The bushing sits in the top of a fan's fixed pole and grips the sliding tube when a collar is screwed down. Heights are from the pole's rim.

- Fixed pole: 38 mm outside, 36.4 mm bore. One 4.2 mm hole 16 mm below the rim; two slots 6 mm wide and 6 mm deep, at right angles to the hole.
- Sliding tube: 22 mm outside.
- Collar: moulded right-hand thread of 3 mm pitch, 39.2 mm across its roots and 37.5 mm across its crests, with 20° flanks. Above the thread its inside is a cone, 33.6 mm across at 21 mm and 24.8 mm at 31 mm when tight.
- A stop on the sliding tube, 35 mm across, comes up against the bushing's lower end at 22 mm below the rim.

The sliding load is 24 N, with up to 6 N·m of bending from a push on the head. The collar is turned by hand. 200,000 a year.

Three jobs meet here: stay in the pole, carry a thread and squeeze a tube. I mould all three in one piece of ABS, stiff enough for the thread yet able to flex in the fingers.

Above the rim, six fingers are parted by slits about 2 mm wide. They are about 3 mm thick, and their tips are coned to match the collar. Their bore is 22 mm at the tip, so they just touch the tube until the collar closes them. At a friction of 0.2 they need 120 N of squeeze to hold 24 N.

Below the fingers are four turns of 3 mm thread, formed by two mould splits. A ledge rests on the pole's rim. A 22 mm sleeve reaches down inside and ends as a flat ring for the stop. One barb on a slit tongue snaps into the pole's hole, and two keys, 5.5 mm wide, fill the slots, so the barb is spared the collar's torque.

The tongue has a slit on each side, 2.4 mm wide, its middle 4.5 mm from the barb's centre. With one slit only, the tongue's other side would still join the sleeve, and it couldn't spring in freely by the 0.7 mm that the barb needs to pass the pole's bore. Free on both sides, it is about 2.3 mm thick and 12 mm long from its root to the barb's upper edge. Springing in by 0.7 mm strains it by 1.5 × 2.3 × 0.7 / 12² = 1.7%, under the 2.5% or so that ABS stands when it is snapped in once.

The model, in CadQuery:

```python
"""Bushing."""

from math import radians, tan
import cadquery as cq

DRAFT = 0.6
THREAD_PITCH = 3
MALE_R = (18.55, 19.45)
CREST = 1.1
FLANK = 20
OUTER_D = 38
OUTER_WALL = 0.8
INNER_D = 22
CATCH_HOLE = 4.2
CATCH_AT = 16
SLEEVE_L = 22
KEY_SLOT = 6  # width and depth of the slots that key the bushing to its tube
COLLAR_SKIRT = 9
CONE = ((16.8, 30), (12.4, 40))  # inside the collar
BUSH_THREAD, BUSH_TOP = 2.3, 15.5


def turned(*corners):
    """The outline (radius, z) revolved about Z."""
    return cq.Workplane("XZ").polyline(corners).close().revolve(360, (0, 0), (0, 1))


def ridge(radii, start, turns):
    """The turns of a moulded right-hand thread, which starts on +X at that height."""
    root, crest = radii
    sunk = crest + 1.4 * (root - crest)
    half = CREST / 2 + abs(sunk - crest) * tan(radians(FLANK))
    turn = (
        cq.Workplane("XZ")
        .polyline([(crest + 0.02, -CREST / 2), (crest - 0.02, CREST / 2), (sunk, half), (sunk, -half)])
        .close()
        .sweep(cq.Wire.makeHelix(THREAD_PITCH, THREAD_PITCH, root), isFrenet=True)
        .val()
    )
    return (
        cq.Workplane("XY")
        .pushPoints([(0, 0, start + k * THREAD_PITCH) for k in range(turns)])
        .eachpoint(lambda loc: turn.moved(loc))
    )


def catch(r, z):
    """A barb on a tongue, which springs into the hole in a tube's wall: the barb, and the slits beside it."""
    low, high = z * SLEEVE_L / CATCH_AT * 1.05, z / 8
    slits = (
        cq.Workplane("XY", origin=(0, 0, low))
        .pushPoints([(s * 4.5, (r + 6) / 2) for s in (-1, 1)])
        .rect(2.4, r - 2)
        .extrude(high - low, taper=DRAFT)
    )
    lead_in = (
        cq.Workplane("YZ")
        .polyline([(r - 1, 0), (r + 0.75, 0), (r + 0.75, z), (r - 1, z * 1.25)])
        .close()
        .extrude(3, both=True)
    )
    barb = cq.Workplane("XZ", origin=(0, r - 0.7, z)).circle((CATCH_HOLE - 0.5) / 2).extrude(-1.7)
    return barb.intersect(lead_in), slits


def finger_bore():
    tip = CONE[1][1] - COLLAR_SKIRT
    return turned((0, 0), (INNER_D / 2 + tip * tan(radians(DRAFT)), 0), (INNER_D / 2, tip), (0, tip))


(r0, z0), (r1, z1) = ((r, z - COLLAR_SKIRT) for r, z in CONE)
bore, (root, crest), top, finger = OUTER_D / 2 - OUTER_WALL - 0.05, MALE_R, BUSH_TOP, 14.2
barb, slits = catch(bore, -CATCH_AT)

bushing = turned(
    (bore - 2.1, -SLEEVE_L), (bore - 0.25, -SLEEVE_L), (bore, 0), (crest, 0), (crest, 1.2), (root, 1.2), (root, top), (finger + 0.2, top),
    (finger, z1 - (finger - r1) * (z1 - z0) / (r0 - r1)), (r1, z1), (0, z1), (0, top - 2.8), (bore - 2.5, top - 2.8),
)
bushing = bushing.edges(cq.selectors.NearestToPointSelector((0, 0, top - 2.8))).fillet(1)
bushing = bushing.union(ridge(MALE_R, BUSH_THREAD, 4))
bushing = bushing.cut(finger_bore()).cut(slits).union(barb)

# take the collar's torque
key_in, key_out = bore - 1, OUTER_D / 2
keys = (
    cq.Workplane("XY")
    .workplane(invert=True)
    .pushPoints([(s * (key_in + key_out) / 2, 0) for s in (-1, 1)])
    .rect(key_out - key_in, KEY_SLOT - 0.5)
    .extrude(KEY_SLOT - 0.4, taper=DRAFT)
)
bushing = bushing.union(keys)

# six fingers
gap = (
    cq.Workplane("XY", origin=(0, 0, z1 + 1))
    .workplane(invert=True)
    .rect(2.4, 32)
    .extrude(z1 + 1 - top, taper=DRAFT)
)
for a in (30, 90, 150):
    bushing = bushing.cut(gap.rotate((0, 0, 0), (0, 0, 1), a))

result = bushing
```
